The left cheek of a small switch tower on top of a cart's control box; 300 a year, indoors.

Datum: the box's rear top edge, in the middle; x forward, y left, z up.
- Outer face at y = 100.
- A folded front skin is welded against the inner face. Its outside runs through (x, z) = (1.5, 133), (41.5, 133), (45.9, 83) and (82.8, 0).
- M4 screws come up through the box's roof at x = 18 and 62, y = 88.
- A flat rear hatch, removed by the dealer, lies on a plane through x = -3.5 at the roof that leans back by 3 degrees. Its M4 screws are at y = 91, 34 and 100 mm up.
- A guard bar crosses behind the tower from z = 114 upward, its front face reaching x = -0.6. It must not touch at rest.
- Load: this cheek's share of a 100 N press on any of the buttons above, the nearest of which is at y = 55.

The cheek has to close the side and offer threads to the box below and the hatch behind. One piece of 1.5 mm DC01 does both, laser-cut and folded twice.

Its front edge follows the skin's outside line, so the two meet at a corner that is easy to weld and dress. A 20 mm flange turns inward at the foot and another along the back, which leans by the same 3 degrees as the hatch. Each has two 5.4 mm holes for clinch nuts, because 1.5 mm of sheet is too thin for a lasting M4 thread and the hatch will be opened again.

The rear flange stops at 112 mm. Above it the edge steps forward to x = 1.5, which leaves the guard bar 2 mm of room. A hard push can use that up. A press on the nearest button puts only about 100 × (98.5 + 55) / 197 = 78 N into the cheek, in its own plane.

The part in FreeCAD (millimetres):

```python
"""Tower side left."""

import math
import FreeCAD as App
import Part
from FreeCAD import Vector

SHEET = 1.5
BEND_R = 1.5
BEND = SHEET + BEND_R
TOWER_W, TOWER_H, TOWER_BACK, TOWER_LEAN, TOWER_FRONT = 200, 133, -3.5, 3, 41.5
BROW_H, BROW_LEAN, SLOPE_LEAN = 50, 5, 24
NOTCH_X = 1.5
NOTCH_Z = 112
TOWER_FLANGE = 20
TOWER_SCREWS_X, TOWER_FOOT_Y = (18, 62), 88
HATCH_SCREWS_Y, HATCH_SCREWS_Z = 91, (34, 100)
CLINCH_NUT = {3: (4.2, 6.3, 1.5), 4: (5.4, 7.9, 2), 6: (8.7, 11, 4)}  # shank, body, height


def tan(degrees):
    return math.tan(math.radians(degrees))


def flange(at, out, up, width, height):
    """A square bend and its leg. at: middle of the edge where the flat ends, on the outer face; out: away from the flat; up: the way it folds."""
    along = out.cross(up)
    start = at - along * (width / 2)

    def point(a, b):
        return start + out * a + up * b

    def bend(radius):
        h = radius * math.sqrt(0.5)
        return Part.Arc(point(0, BEND - radius), point(h, BEND - h), point(radius, BEND)).toShape()

    profile = Part.Wire([
        bend(BEND),
        Part.makePolygon([point(BEND, BEND), point(BEND, height)]).Edges[0],
        Part.makePolygon([point(BEND, height), point(BEND_R, height)]).Edges[0],
        Part.makePolygon([point(BEND_R, height), point(BEND_R, BEND)]).Edges[0],
        bend(BEND_R),
        Part.makePolygon([point(0, SHEET), point(0, 0)]).Edges[0],
    ])
    return Part.Face(profile).extrude(along * width)


def bores(diameter, places, along, length):
    """Round bars to cut holes with, from each place along a direction."""
    return [Part.makeCylinder(diameter / 2, length, p, along) for p in places]


BROW = (TOWER_FRONT + BROW_H * tan(BROW_LEAN), TOWER_H - BROW_H)
TOE = (BROW[0] + BROW[1] * tan(SLOPE_LEAN), 0)
HATCH = App.Placement(Vector(TOWER_BACK, 0, 0), App.Rotation(Vector(0, 1, 0), -TOWER_LEAN))  # outer face of the rear flanges; its x runs inwards, its z runs up
HATCH_IN = HATCH.Rotation.multVec(Vector(1, 0, 0))
side = 1

y, foot = side * TOWER_W / 2, (1, TOE[0] - 4)
low = HATCH.multVec(Vector(BEND, y, BEND + 1))
high = HATCH.multVec(Vector(BEND, y, NOTCH_Z))

outline = [
    (foot[0], BEND),
    (TOE[0] - BEND * tan(SLOPE_LEAN), BEND),
    BROW,
    (TOWER_FRONT, TOWER_H),
    (NOTCH_X, TOWER_H),
    (NOTCH_X, high.z),
    (high.x, high.z),
    (low.x, low.z),
    (foot[0], low.z),
]
points = [Vector(x, y, z) for x, z in outline]
plate = Part.Face(Part.makePolygon(points + points[:1])).extrude(Vector(0, -side * SHEET, 0))
top_corners = [e for e in plate.Edges
               if abs(e.CenterOfMass.z - TOWER_H) < 1e-4 and abs(e.Length - SHEET) < 1e-4]
plate = plate.makeFillet(BEND, top_corners)

fold = Vector(0, -side, 0)
plate = plate.multiFuse([
    flange(Vector(sum(foot) / 2, y, BEND), Vector(0, 0, -1), fold, foot[1] - foot[0], TOWER_FLANGE),
    flange((low + high) * 0.5, HATCH_IN * -1, fold, (high - low).Length, TOWER_FLANGE),
]).removeSplitter()

holes = bores(CLINCH_NUT[4][0], [Vector(x, side * TOWER_FOOT_Y, 0) for x in TOWER_SCREWS_X], Vector(0, 0, 1), SHEET)
holes += bores(CLINCH_NUT[4][0], [HATCH.multVec(Vector(0, side * HATCH_SCREWS_Y, z)) for z in HATCH_SCREWS_Z], HATCH_IN, SHEET)
plate = plate.cut(holes)

result = plate.removeSplitter()
Part.show(result)
```
